This piece joins a toy robot's mock cannon to the axle on which it tilts. Datum: the axle's centre; x back along the barrel, y up, in mm.

- The barrel above it is 6 wide and runs from x -53 to 13, its underside at y 5.75. Pegs for 3.0 holes stand down 2.3 from it at x -44, -32, -20, -8 and 4, and hold with about 5 N each, from 2 to 9 N within their tolerances.
- The axle is cross-shaped, 4.2 across with 1.5 arms, and is pushed in from the side.
- Two posts stand beside it, 6.4 apart. The deck is 16 below.
- Friction in the posts holds the axle with 30 N mm, and that must hold the cannon too.
- A forced cannon pulls on the axle with up to 15 N.
- 50,000 a year.

Since the posts' friction acts on the axle, the cannon has to be keyed to it; a round hole would let the barrel drop. So the hub has a cross hole with two crush pads. It is 7.2 across and 6.2 wide, which leaves 0.1 to each post.

The hub hangs under a strip 2.5 thick and 66 long that takes all five pegs. Pulled at the hub, it pries about its front end at x -53, so at 5 N each they hold 5 x (9 + 21 + 33 + 45 + 57) / 53 = 16 N. That is hardly more than the 15 N pull. With the loosest pegs, at 2 N each, it is only 2 x 165 / 53 = 6 N, which is 9 N short: on its pegs alone, the strip could be pulled off the barrel. So it is also cemented to the barrel's underside, ABS to ABS, over its whole 66 x 5.2 top face, and the pegs only keep it in place while the cement sets. That is done at the works, and the two go into the toy's kit as one piece. Even if only the stretch from x -11 to 7 bore the pull, 18 x 5.2 less two peg holes = 80 mm2, the cement would see 15 / 80 = 0.2 N/mm2, and a sound joint in ABS bears several. The cemented joint is to be tested with the 15 N pull. Near the hub, from x -11 to 7, the strip is 1.2 thicker underneath.

Peg holes follow the 6 mm grid. The one at x 4 is blind, as a through hole would cut into the hub, and the one at -2, which has no peg, is left out.

It is injection moulded in ABS and parted along its middle, with the cross hole along the pull. One slide carries the pins of all peg holes.

CAD program (build123d, mm):

```python
"""Trunnion. The strip under the lowest barrel, with a hub that is keyed on the pivot axle at its origin."""

from build123d import *

PITCH = 6
BEAM_H = 8.5
STRIP_T = 2.5
HOLE = 3
AXLE = 4.2
AXLE_ARM = 1.5
CROSS_PLAY, GRIP, GRIP_W, GRIP_L = 0.1, 4.1, 0.9, 0.6
HUB_D = 7.2
POST_W = 5.6
PIVOT_S, PIVOT_DROP = 62, 22
BARREL_S = 42
BARREL_R = 2 * PITCH


def row(count):
    """The places of a beam's holes, about its middle."""
    return [(k - (count - 1) / 2) * PITCH for k in range(count)]


def at_z(z, sketch):
    return Pos(0, 0, z) * sketch


def disc(d, *places):
    with BuildSketch() as s:
        with Locations(*(places or [(0, 0)])):
            Circle(d / 2)
    return s.sketch


def oblong(x0, x1, y0, y1, radius=0):
    with BuildSketch() as s:
        with Locations(((x0 + x1) / 2, (y0 + y1) / 2)):
            Rectangle(abs(x1 - x0), abs(y1 - y0))
        if radius:
            fillet(s.vertices(), radius)
    return s.sketch


def cross(play):
    """The section of the kit's axle, with play."""
    with BuildSketch() as s:
        Rectangle(2 * AXLE, AXLE_ARM + play)
        Rectangle(AXLE_ARM + play, 2 * AXLE)
        Circle((AXLE + play) / 2, mode=Mode.INTERSECT)
    return s.sketch


def grip_pads(length):
    """Two pads, along x, that bear on opposite tips of an axle."""
    with BuildPart() as p:
        with BuildSketch():
            Rectangle(AXLE + 1, GRIP_W)
            Circle(GRIP / 2, mode=Mode.SUBTRACT)
        extrude(amount=length / 2, both=True)
    return p.part


def cross_hole(z0, z1, pads_z=0.0, pads_l=GRIP_L):
    with BuildPart() as p:
        extrude(at_z(z0, cross(CROSS_PLAY)), amount=z1 - z0)
        add(at_z(pads_z, grip_pads(pads_l)), mode=Mode.SUBTRACT)
    return p.part


TRUNNION_TOP = PIVOT_DROP - BARREL_R - BEAM_H / 2
TRUNNION_ROW = [BARREL_S + x - PIVOT_S for x in row(11)]


def trunnion_holes():
    """Those of a strip; beside the hub one is blind, and one is left out."""
    return [Solid.make_cylinder(HOLE / 2, STRIP_T if abs(x) < PITCH else 2 * STRIP_T, Plane((x, TRUNNION_TOP, 0), z_dir=(0, -1, 0)))
            for x in TRUNNION_ROW if abs(x) > PITCH / 2]


# The top face is cemented to the barrel at the works, as the loosest pegs alone would let go
under = TRUNNION_TOP - STRIP_T
with BuildPart() as p:
    extrude(oblong(TRUNNION_ROW[0] - PITCH / 2, TRUNNION_ROW[-1] + PITCH / 2, under, TRUNNION_TOP), amount=PITCH / 2, both=True)
    chamfer(p.edges().filter_by(Axis.X), 0.4)
    extrude(oblong(TRUNNION_ROW[7] - PITCH / 2, TRUNNION_ROW[9] + PITCH / 2, under - 1.2, under + 0.5), amount=PITCH / 2, both=True)
    extrude(disc(HUB_D), amount=PITCH - POST_W / 2 - 0.1, both=True)
    add(cross_hole(-PITCH, PITCH), mode=Mode.SUBTRACT)
    add(trunnion_holes(), mode=Mode.SUBTRACT)

result = p.part
```
